Two walls a battery, 600 a year, join floor, shelf, lid and end panels of a case 483 high; seen from the middle of the lower edge outside (x outward, y along, z up), the panels' inner faces are at y ±357 and the floor's and lid's own 20 mm flanges lie inside the wall at top and bottom. M4 screws pass at z 9.5 and 253, y 0, ±171, ±342, and M5 screws at z 473.5, y 0, ±171, ±256, ±342; each panel brings M4 screws at x −10, z 37.5, 121, 204.5, 278.5, 362 and 445.5. A lifting eye pulls up with 755 N on two of the M5 screws, and hard braking presses a cell row outward with 2.3 kN along 600 mm, between z 173 and 209 or z 417 and 452. On the left wall's front end, live parts at x −11 and z 380 to 433 are pushed in past it and need 5 mm.

One shape serves both sides when it is turned round, so 600 alike come off laser and brake. It is 1.5 mm galvanised sheet with both ends folded in by 20 mm, which gives the panels something to screw to and stiffens the ends.

Those folds run from z 20.5 to 462.5, clear by 0.5 of the floor's and lid's flanges, with slots as bend reliefs. They have 5.4 holes for pressed-in M4 nuts.

One fold is cut back to 6 mm between z 371 and 438, which gives the live parts 5 mm as they pass. On the other wall the same cut comes at the rear and does no harm.

The eye puts 378 N on each M5 screw, 50 MPa of bearing in the sheet. Under braking the wall will bow; whether it springs back is to be tested.

The model, in FreeCAD:

```python
"""Side wall. Origin: middle of the lower edge, outside. Turned round, it is the other wall. Its flanges stand between those of floor and lid."""

import FreeCAD as App
import Part
from FreeCAD import Vector

WIDTH, HEIGHT, DEPTH = 216, 483, 718
SHEET = 1.5  # walls, trays and screen clamp; an inside bend radius that isn't named is one thickness
PANEL = 2
FLANGE = 20
MID_Y, MID_Z = DEPTH / 2, HEIGHT / 2
SHELF_Z = 243.5
TIERS = {"lower": 0, "upper": SHELF_Z}  # underside of each tier's tray
SCREW_EDGE, SCREW_PITCH = 9.5, 171  # screw rows: from a tray's outer face, and along the side
SIDE_SCREWS_Y = [MID_Y + SCREW_PITCH * k for k in range(-2, 3)]
EDGE_SCREW_X, EDGE_SCREWS_DZ = 98, (37, 120.5, 204)
EDGE_SCREWS_Z = [MID_Z + side * dz for side in (-1, 1) for dz in EDGE_SCREWS_DZ]
BEND_ZONE, RELIEF = 2 * SHEET, 4  # how far a bend, and the relief at its end, reach in from a flange's outer face
FLANGE_GAP = 0.5  # between a wall's flange and the end flanges of floor and lid
FLANGE_STUB, FLANGE_CUT = 6, (371, 438, 2)  # what is left of a wall's flange where breaker and bridge pass: from, to, corner
CLEAR = {3: 3.4, 4: 4.5, 5: 5.5, 6: 6.6, 8: 9}  # ISO 273 clearance holes
CLINCH = {3: (4.2, 6.3, 1.5), 4: (5.4, 7.9, 2), 5: (6.4, 8.7, 2), 6: (8.7, 11, 4)}  # hole, body, height
EYE_SCREWS = 86
EYES_Y = (SIDE_SCREWS_Y[0] + EYE_SCREWS / 2, SIDE_SCREWS_Y[-1] - EYE_SCREWS / 2)
EYE_SCREWS_Y = [y + side * EYE_SCREWS / 2 for y in EYES_Y for side in (-1, 1)]
LID_SCREWS_Y = sorted(SIDE_SCREWS_Y[1:-1] + EYE_SCREWS_Y)
LID_SCREW_Z = HEIGHT - SCREW_EDGE

end, long = MID_Y - PANEL, HEIGHT - 2 * (FLANGE + FLANGE_GAP)


def bend_block(x, y, r):
    """A block as high as the flanges, from their free edges to x and from -y to y, with radius r on its upright edges at x."""
    block = Part.makeBox(x + FLANGE, 2 * y, long, Vector(-FLANGE, -y, MID_Z - long / 2))
    edges = [e for e in block.Edges if abs(e.Length - long) < 1e-6 and abs(e.CenterOfMass.x - x) < 1e-6]
    return block.makeFillet(r, edges)


def slot(y, z):
    """A slot through the wall, along y, with its middle at y, z."""
    r = SHEET / 2
    c = RELIEF - r
    a, b = Vector(0, y - c, z - r), Vector(0, y + c, z - r)
    d, e = Vector(0, y + c, z + r), Vector(0, y - c, z + r)
    outline = [
        Part.LineSegment(a, b),
        Part.Arc(b, Vector(0, y + RELIEF, z), d),
        Part.LineSegment(d, e),
        Part.Arc(e, Vector(0, y - RELIEF, z), a),
    ]
    return Part.Face(Part.Wire([s.toShape() for s in outline])).extrude(Vector(-SHEET, 0, 0))


def wall_hole(d, y, z):
    return Part.makeCylinder(d / 2, SHEET, Vector(-SHEET, y, z), Vector(1, 0, 0))


part = Part.makeBox(SHEET, 2 * end, HEIGHT, Vector(-SHEET, -end, 0))
for y in (-end, end):
    part = part.cut(Part.makeBox(SHEET, 2 * BEND_ZONE, long, Vector(-SHEET, y - BEND_ZONE, MID_Z - long / 2)))
    for side in (-1, 1):
        part = part.cut(slot(y, MID_Z + side * (long + SHEET) / 2))  # bend reliefs

folded = bend_block(0, end, 2 * SHEET).cut(bend_block(-SHEET, end - SHEET, SHEET))
part = part.fuse(folded).removeSplitter()

low, high, corner = FLANGE_CUT
opening = Part.makeBox(FLANGE, SHEET, high - low, Vector(-FLANGE_STUB - FLANGE, end - SHEET, low))
opening = opening.makeFillet(corner, [e for e in opening.Edges if abs(e.Length - SHEET) < 1e-6])
part = part.cut(opening)

holes = [wall_hole(CLEAR[4], y - MID_Y, z + SCREW_EDGE) for y in SIDE_SCREWS_Y for z in TIERS.values()]
holes += [wall_hole(CLEAR[5], y - MID_Y, LID_SCREW_Z) for y in LID_SCREWS_Y]
holes += [
    Part.makeCylinder(CLINCH[4][0] / 2, 2 * MID_Y, Vector(EDGE_SCREW_X - WIDTH / 2, -MID_Y, z), Vector(0, 1, 0))
    for z in EDGE_SCREWS_Z
]
part = part.cut(holes)

result = part
Part.show(result)
```
